We are welding a gear case from plate, and this is the wall that closes its two sides and its back. It must hold 3 litres of gear oil without a leak.

Take the upright main shaft as datum. A Ø160 crown gear turns on it. Floor and roof plates lie 246 mm apart. The roof reaches 121 mm to each side as far as 48 mm behind the shaft, then narrows to 72 mm to each side at 100 mm behind. The wall must stand inside that outline and leave a ledge for welding. In front it meets the back of a plate 236 mm wide, 35 mm ahead of the shaft.

In the middle of the back, allow for a drain 12 mm above the floor, through a Ø20 boss, and for a Ø90 hand hole at 105 mm, with a flat Ø122 ring round it.

The die's torque is 167 N m. Yearly need: 1,000.

Every seam in an oil case can leak, so sides and back are one sheet. It is 4 mm S235, cut by laser and folded four times, with no upright seam except where it meets the front plate.

The sides are 236 mm apart outside. Two slanting panels lead to a back 140 mm wide, whose flat part of about 133 mm takes the Ø122 ring with room for its weld. The wall stays 3 to 4 mm inside the roof's edge, which gives the fillet weld its ledge. The back's inner face is 92 mm from the shaft, so the crown gear passes it with 12 mm to spare.

Strength does not set the thickness. If the whole 167 N m twisted the case, the shear would be 167,000 / (2 × 28,500 × 4) = 0.7 N/mm², with 28,500 mm² enclosed.

The back has a Ø13 drain hole, whose lower edge is 5.5 mm above the floor, and the Ø90 hand hole.

The part in build123d (millimetres):

```python
"""Case shell."""

from math import atan2, pi, tan
from build123d import *

STAND_H = 246
CASE_W, CASE_T, FRONT_T, CASE_FRONT, CASE_SIDE, CASE_BACK, CASE_BACK_W = 236, 4, 10, 45, 46, 96, 140
OIL_HOLE = 13
PLUG_Z = (12, 105)
HATCH_BORE = 90
CUT = Mode.SUBTRACT


def outline(*corners, on=Plane.XZ):
    """A closed sketch through corners (u, v) or (u, v, radius)."""
    points = [c[:2] for c in corners]
    area = sum(a[0] * b[1] - a[1] * b[0] for a, b in zip(points, points[1:] + points[:1]))
    with BuildSketch(on) as sketch:
        Polygon(*(points if area > 0 else points[::-1]), align=None)
        for u, v, *radius in corners:
            if radius:
                fillet(sketch.vertices().sort_by_distance((u, v, 0))[0], radius[0])
    return sketch.sketch


def rod(start, end, d, mode=Mode.ADD):
    """A round bar or hole from point to point."""
    way = Vector(end) - Vector(start)
    add(Solid.make_cylinder(d / 2, way.length, Plane(origin=start, z_dir=way)), mode=mode)


t, half, back, front = CASE_T, CASE_W / 2, CASE_BACK_W / 2, FRONT_T - CASE_FRONT
bend = atan2(half - back, CASE_BACK - CASE_SIDE)
outside = [(half, front), (half, CASE_SIDE, 2 * t), (back, CASE_BACK, 2 * t)]
inside = [(half - t, front), (half - t, CASE_SIDE - t * tan(bend / 2), t), (back - t * tan(pi / 4 - bend / 2), CASE_BACK - t, t)]
outside, inside = [side + [(-x, *rest) for x, *rest in side[::-1]] for side in (outside, inside)]
with BuildPart() as part:
    extrude(outline(*outside, *inside[::-1], on=Plane.XY), STAND_H)
    for z, d in zip(PLUG_Z, (OIL_HOLE, HATCH_BORE)):
        rod((0, CASE_BACK - t, z), (0, CASE_BACK, z), d, CUT)

result = part.part
```
